The head of a telepresence robot turns on this fixed spindle at the top of its mast. Heights count from the underside of the turning neck. Below is a square tube, 25 mm outside and 22 inside, whose end is at −8, with M4 screws entering from the front at −16 and from the left at −23. Above are two bearings, 15 × 24 × 5 mm, whose lower faces are at 1 and 12, with a loose 6 mm spacer between their inner rings. From 17 upward a coupler with a 15 mm bore, 8 mm deep, passes up to 2 N m, through a set screw from the front at 21.5. An M12 × 1 panel socket enters from below, and its five 1.4 mm wires must go up through the middle. The head's weight and a hand on it bend the spindle with up to 14 N m. Five a year, for indoor use.

Bearings and tube share one axis and wires run through it, so this is a hollow turned part. I use 6061-T6 bar.

The lower end is a 21.6 mm plug that slides into the tube with 0.2 mm all round, tapped M4 for the two screws. A 24.5 mm collar rests on the tube's end. Above it a 17.5 mm shoulder touches only the lower bearing's inner ring.

The spindle is 14.99 mm, so the inner rings slide on by hand. With a 9 mm bore its section modulus is 288 mm³, and 14 N m gives 49 MPa. The bore leaves ample room for the wires, which bundle to about 4 mm.

The bottom is tapped M12 × 1, 7.5 mm deep, for the socket. A flat milled 0.5 mm deep near the top gives the set screw a face to drive against.

The part in FreeCAD (millimetres):

```python
"""Pan post."""

import FreeCAD as App
import Part
from FreeCAD import Vector

CAP_ROOF = 8
PAN_BEARING, PAN_BEARING_Z, INNER_RING_SEAT = (15, 24, 5), (1, 12), 17.5  # 6802
PAN_PLUG_D, PAN_PLUG_L, PAN_COLLAR_D, PAN_COLLAR_TOP, PAN_BORE, SPINDLE_TOP = 21.6, 28, 24.5, -1, 9, 24.5
SPINDLE_D = PAN_BEARING[0] - 0.01  # g5: the inner rings slide on, and are held end to end
PAN_SCREWS = [((1, 0, 0), -16), ((0, 1, 0), -23)]
POST_END = -CAP_ROOF - PAN_PLUG_L
M12_D = 12
M12_TAIL = 6
COUPLER_SET_Z = 21.5
SPINDLE_FLAT = 7


def turned(points):
    """A half section (radius, z), revolved about z."""
    section = Part.makePolygon([Vector(r, 0, z) for r, z in points + points[:1]])
    return Part.Face(section).revolve(Vector(0, 0, 0), Vector(0, 0, 1), 360)


# A plug for the column and a hollow spindle for the bearings
bore, plug, collar, seat, spindle = PAN_BORE / 2, PAN_PLUG_D / 2, PAN_COLLAR_D / 2, INNER_RING_SEAT / 2, SPINDLE_D / 2
bottom, edge = POST_END, 0.5
post = turned([(bore, bottom), (plug - edge, bottom), (plug, bottom + edge), (plug, -CAP_ROOF), (collar, -CAP_ROOF), (collar, PAN_COLLAR_TOP),
               (seat, PAN_COLLAR_TOP), (seat, PAN_BEARING_Z[0]), (spindle, PAN_BEARING_Z[0]), (spindle, SPINDLE_TOP - edge),
               (spindle - edge, SPINDLE_TOP), (bore, SPINDLE_TOP)])
post = post.cut(Part.makeBox(2, PAN_BEARING[0], 8, Vector(SPINDLE_FLAT, -PAN_BEARING[0] / 2, COUPLER_SET_Z - 3)))
for way, z in PAN_SCREWS:
    post = post.cut(Part.makeCylinder(4 / 2, PAN_PLUG_D, Vector(0, 0, z), Vector(*way)))  # M4
post = post.cut(Part.makeCylinder(M12_D / 2, M12_TAIL + 1.5, Vector(0, 0, bottom)))  # M12 x 1, for the head's socket
post = post.cut(Part.makeCylinder((M12_D - 1) / 2, M12_TAIL + 3, Vector(0, 0, bottom)))

result = post
Part.show(result)
```
